- A battery stands up through the deck of an indoor robot. This part spans it, holds it down if the robot is overturned (3.4 kg), and carries the front edge of the computer board.
- Datum: deck surface, centre of the battery; x across, y rearward.
- Battery: 151 x 98 mm, top at 14.5 mm. Its terminals reach 20.5 mm at x = -62, y = ±22, and their leads go off toward -x and +y.
- A foam pad 8 mm thick sits on the battery and should be squeezed by 2 to 3 mm.
- Computer: underside at 30 mm, front holes for M3 at x = ±77.5, y = -39.9, on short spacers.
- M4 threads under the deck at x = ±60, y = ±61.5.
- A fan, 40 mm square and 10 mm high, stands on the deck behind the battery: x = -112 to -72, from y = 68.5 rearward.
- Yearly need: 60.

The hood is a bridge with a light load, so one folded piece of 2 mm 5052 does it: a flat top, two walls, and two feet turned outward. The ends stay open, which saves two bends and leaves the battery's ends in reach.

The top's underside is 20 mm above the deck, 5.5 mm over the battery, so the 8 mm foam is squeezed by 2.5 mm and holds the block without hard contact. The terminals would stand 0.5 mm into the sheet. A notch from x = -50 to the edge, and from y = -32.5 to 42.5, clears them and their leads, and stops short of the computer's front hole.

The upper face is at 22 mm, so 8 mm spacers bring the computer to 30 mm. The walls stand 105 mm apart over their outer faces, just beyond the battery. The feet are 15 mm deep, with the screws 9 mm from the walls to leave room for a hex key. At 16 mm the rear foot would end at y = 68.5 mm, against the fan's frame with no gap for paint or tolerance. 15 mm leaves 1 mm to the fan and 6 mm from the screws' centres to the edge.

The part in CadQuery (millimetres):

```python
"""Battery hood. A hat section over the battery, which carries the front of the computer.

The brief's datum, the deck surface at the battery's centre, lies at x = 0, y = 74.5, z = 104 here.
"""

import cadquery as cq

DECK_Z = 104
THIN = 2
HOOD_HALF, HOOD_Y, HOOD_Z, HOOD_FLANGE = 90, (22, 127), 126, 15  # the rear foot stays 1 clear of the fan
HOOD_NOTCH_X, HOOD_NOTCH_Y = -50, (42, 117)  # over the battery's terminals
CLEAR = {2.5: 2.8, 3: 3.4, 4: 4.5, 5: 5.5}
ITX_HOLES = [(77.47, 34.6), (-77.47, 34.6), (77.47, 192.08), (-54.61, 192.08)]

HOOD_SCREWS = [(x, y) for x in (60, -60) for y in (HOOD_Y[0] - 9, HOOD_Y[1] + 9)]
HOOD_SPACER_SCREWS = ITX_HOLES[:2]

bend = 2 * THIN  # outer radius of the bends; the inner radius is THIN
front = HOOD_Y[0]
middle = sum(HOOD_Y) / 2
toe = front - HOOD_FLANGE

# The front half of the hat section, from the toe of the foot to the middle of the top
hood = (
    cq.Workplane("YZ")
    .moveTo(toe, DECK_Z)
    .lineTo(front - THIN, DECK_Z)
    .tangentArcPoint((front + THIN, DECK_Z + bend), relative=False)
    .lineTo(front + THIN, HOOD_Z - bend)
    .tangentArcPoint((front + bend, HOOD_Z - THIN), relative=False)
    .lineTo(middle, HOOD_Z - THIN)
    .lineTo(middle, HOOD_Z)
    .lineTo(front + bend, HOOD_Z)
    .tangentArcPoint((front, HOOD_Z - bend), relative=False)
    .lineTo(front, DECK_Z + bend)
    .tangentArcPoint((front - THIN, DECK_Z + THIN), relative=False)
    .lineTo(toe, DECK_Z + THIN)
    .close()
    .extrude(HOOD_HALF, both=True)
    .mirror("XZ", (0, middle, 0), union=True)
)

# Rounded outer corners of the feet
hood = hood.edges("|Z and (<Y or >Y)").fillet(3)

# Notch over the battery's terminals
notch = cq.Workplane("XY", origin=(-HOOD_HALF, HOOD_NOTCH_Y[0], HOOD_Z - THIN)).box(
    HOOD_NOTCH_X + HOOD_HALF, HOOD_NOTCH_Y[1] - HOOD_NOTCH_Y[0], THIN, centered=False
)
hood = hood.cut(notch)
for x, radius in ((HOOD_NOTCH_X, 5), (-HOOD_HALF, 2)):
    corners = cq.selectors.BoxSelector(
        (x - 1, HOOD_NOTCH_Y[0] - 1, HOOD_Z - THIN), (x + 1, HOOD_NOTCH_Y[1] + 1, HOOD_Z)
    )
    hood = hood.edges("|Z").edges(corners).fillet(radius)

# Screw holes through the feet and the top
for points, z, diameter in (
    (HOOD_SCREWS, DECK_Z, CLEAR[4]),
    (HOOD_SPACER_SCREWS, HOOD_Z - THIN, CLEAR[3]),
):
    holes = cq.Workplane("XY", origin=(0, 0, z - 1)).pushPoints(points).circle(diameter / 2).extrude(THIN + 2)
    hood = hood.cut(holes)

result = hood
```
